This covers the inner side of the left post of a serving robot, where guests see it and staff wipe it.

Datum: the floor under the middle of the drive axle; x to the right as seen from the front, y rearward, z up. The left post stands at negative x.
- Inside it: a frame leg, 40 mm deep, flat face at x = -205, leaning back 8.5 degrees from y = 0 at z = 234.
- An outer cover meets it at x = -223. Four 3.5 mm tapping screws go from the inner side through the leg into its bosses, at z 449 (y 32), 650 (y 62), 851 (y 92) and 985 (y 112).
- Post outline: y -31 to 110 at z = 420, and y 86 to 148 at z = 1,020, where a shoulder cover follows.
- Shelf brackets lie at x = -199. Their 12 mm spacers pass through to the leg at z 430 and 468 (y 32), 631 and 669 (y 62), 832 and 870 (y 92). Midway between its two spacers each bracket has a 7 mm hole for a driver.
- Below z = 420 a hood has a slot for the leg, down to z = 290, with a ledge at z = 278.5. The slot runs from y -13 to 57 at its foot and is 7 mm wider each way at the top. It opens in the hood's cheek, whose face stands at x = -201.8 at the ledge and -203.5 at the top. Spills must not enter the slot.
- Fasteners should show as little as possible.
- 2,000 a year.

Appearance and spills set the shape; the shelf load must bypass it. It is a PC-ABS shell with a 2.5 mm wall, moulded with 1 degree of draft. The spacers pass through 14 mm holes and bear on the metal leg, so the plastic is never squeezed by a loaded shelf.

Four screw wells reach down to the leg with floors 3 mm thick. Three lie between the spacers, behind the brackets' driver holes, through which their screw heads still show, and the fourth is sunk in its well at z = 985, just under the shoulder.

The edge toward the outer cover has a tongue with 0.15 mm of play, so the seam stays closed and in line. At the bottom the inner wall runs on as an apron to z = 279, just above the ledge. It hangs over the hood's slot and reaches past it in front and behind, so a spill runs down outside.

The model, in build123d:

```python
"""Left inner cover."""

import math
from functools import cache
from build123d import *

THIN = 2.5  # covers, shelves and head
DRAFT = 1
SEAM = 0.3
LAP, LIP, LIP_PLAY = 2, 1.2, 0.15  # covers meet in a step: its depth, the outer lip and the play
CLEAR = {3: 3.4, 3.5: 3.8, 4: 4.5, 5: 5.5, 6: 6.6, 8: 9}  # clearance holes by screw size
HOOD_TOP = 420
RAMP = [(-270, 221), (-58, 286), (-31, HOOD_TOP)]  # y, z: the hood's top line sweeps up into the posts
REAR_RAMP = [(110, HOOD_TOP), (115, 273), (270, 235)]
LEAN, LEAN_Z = 8.5, 234  # the frame leans back about the line y = 0 at this height
SHOULDER_X, SHOULDER_Z = 100, 1022  # centre of the bends
SHOULDER_IN = 99
SHOULDER_OUT = 129.5
SHOULDER_DROP = 3
INNER_R, OUTER_R = 9, 5
POST_IN, POST_PART, POST_OUT = SHOULDER_X + SHOULDER_IN, 223, 231
POST_TOP, POST_SCREW = 1020, 985
POST_FRONT = [RAMP[-1], (86, POST_TOP)]
POST_REAR = [REAR_RAMP[0], (120, 700), (148.5, POST_TOP)]
TONGUE, TONGUE_FOOT, TONGUE_R = (-20, -46, 99), 279, 50  # the inner cover runs on down the cheek: front edge at top and foot, rear edge
FRAME_X = 205
SHELF_LOW = 508
SHELF_PITCH = 201
SHELVES = [SHELF_LOW + k * SHELF_PITCH for k in range(3)]
BRACKET_SCREWS = (-40, -78)
COVER_SCREW = -59
SPACER_D = 12


def tan(degrees):
    return math.tan(math.radians(degrees))


def polar(r, degrees):
    return r * math.cos(math.radians(degrees)), r * math.sin(math.radians(degrees))


def frame_y(z):
    """The middle of the arch frame at that height."""
    return (z - LEAN_Z) * tan(LEAN)


def leaning(origin, degrees):
    """A plane that faces forward and leans back."""
    c, s = polar(1, degrees)
    return Plane(origin, x_dir=(1, 0, 0), z_dir=(0, -c, s))


ARCH = leaning((0, frame_y(SHOULDER_Z), SHOULDER_Z), LEAN)
FAR = 700


def pin(d, z0, z1, draft=DRAFT):
    """A boss or core pin that is d across at z1 and grows toward z0."""
    with BuildPart() as body:
        with BuildSketch(Plane.XZ):
            Polygon((0, z0), (d / 2 + abs(z1 - z0) * tan(draft), z0), (d / 2, z1), (0, z1), align=None)
        revolve(axis=Axis.Z)
    return body.part


def post_outline(x, inset, past=0.05):
    """A post from the side, drawn on past both of its seams; past the lower one by that share of its length."""
    with BuildSketch() as outline:
        with BuildLine():
            low, high = map(Vector, POST_FRONT)
            front = Line(low + (low - high) * past, high + (high - low) * 0.05)
            arc = Edge.make_three_point_arc(*POST_REAR)
            ends = [(p - arc.arc_center).rotate(Axis.Z, turn) + arc.arc_center for p, turn in ((arc @ 0, 14 * past), (arc @ 1, -0.7))]
            ThreePointArc(ends[0], POST_REAR[1], ends[1])
            Line(front @ 0, ends[0])
            Line(front @ 1, ends[1])
        make_face()
        if inset:
            offset(amount=-inset, kind=Kind.INTERSECTION)
    return Plane.YZ.offset(x) * outline.face()


@cache
def post_body(outer, wall=0):
    """The inner or outer half of the right post, up to the parting between them."""
    way = 1 if outer else -1
    with BuildPart() as body:
        extrude(post_outline(POST_PART - way * (LAP + 0.5 if wall else 0), wall), 40, dir=(way, 0, 0), taper=DRAFT)
        if outer:
            slope = Vector(POST_TOP - HOOD_TOP, 0, POST_OUT - SHOULDER_X - SHOULDER_OUT)
            split(bisect_by=Plane((POST_OUT - wall, 0, HOOD_TOP), z_dir=slope), keep=Keep.BOTTOM)
        else:
            split(bisect_by=Plane.YZ.offset(POST_IN + wall), keep=Keep.TOP)
        face = body.faces().filter_by(lambda f: abs(f.normal_at().X) > 0.9).sort_by(Axis.X)[-1 if outer else 0]
        fillet(face.edges().sort_by(SortBy.LENGTH)[-2:], (OUTER_R if outer else INNER_R) - wall)
    return body.part


def post_shell(outer):
    with BuildPart() as shell:
        add(post_body(outer))
        if outer:  # rebate
            extrude(post_outline(POST_PART - 1, LIP), LAP + 1, dir=(1, 0, 0), taper=DRAFT, mode=Mode.SUBTRACT)
        else:  # tongue
            extrude(post_outline(POST_PART - 1, LIP + LIP_PLAY), LAP + 1 - SEAM, dir=(1, 0, 0), taper=DRAFT)
        add(post_body(outer, THIN), mode=Mode.SUBTRACT)
        split(bisect_by=Plane.XY.offset(HOOD_TOP + SEAM), keep=Keep.TOP)
        split(bisect_by=Plane(ARCH.from_local_coords((0, -SHOULDER_DROP - SEAM, 0)), z_dir=ARCH.y_dir), keep=Keep.BOTTOM)
    return shell.part


def bracket_y(shelf):
    return frame_y(shelf + COVER_SCREW)


BRACKET_HOLES = [(bracket_y(shelf), shelf + z) for shelf in SHELVES for z in BRACKET_SCREWS]
COVER_HOLES = [(frame_y(z), z) for z in (*[shelf + COVER_SCREW for shelf in SHELVES], POST_SCREW)]


def across(y, z):
    """A place on the plane x = 0 whose z axis points along +x."""
    return Plane.YZ * Pos(y, z)


@cache
def make_right_inner_cover():
    top, foot, rear = TONGUE
    with BuildPart() as cover:
        add(post_shell(False))
        with BuildSketch(Plane.YZ.offset(POST_IN)) as tongue:
            Polygon((top, HOOD_TOP + 3), (foot, TONGUE_FOOT), (rear, TONGUE_FOOT), (rear, HOOD_TOP + 3), align=None)
            fillet(tongue.vertices().group_by(Axis.Y)[0], TONGUE_R)
        extrude(amount=THIN, dir=(1, 0, 0))
        with Locations(*[across(y, z) for y, z in COVER_HOLES]):  # screw wells: one behind each bracket, and one under the seam
            add(pin(12, POST_IN + 1, FRAME_X))
            add(pin(7.6, POST_IN - 1, FRAME_X - 3), mode=Mode.SUBTRACT)
            Cylinder(CLEAR[3.5] / 2, FAR, mode=Mode.SUBTRACT)
        with Locations(*[across(y, z) for y, z in BRACKET_HOLES]):  # for the brackets' feet
            Cylinder(SPACER_D / 2 + 1, FAR, mode=Mode.SUBTRACT)
    return cover.part


part = make_right_inner_cover()
about = Plane.YZ

with BuildPart() as other:
    add(mirror(part, about, mode=Mode.PRIVATE))

result = other.part
```
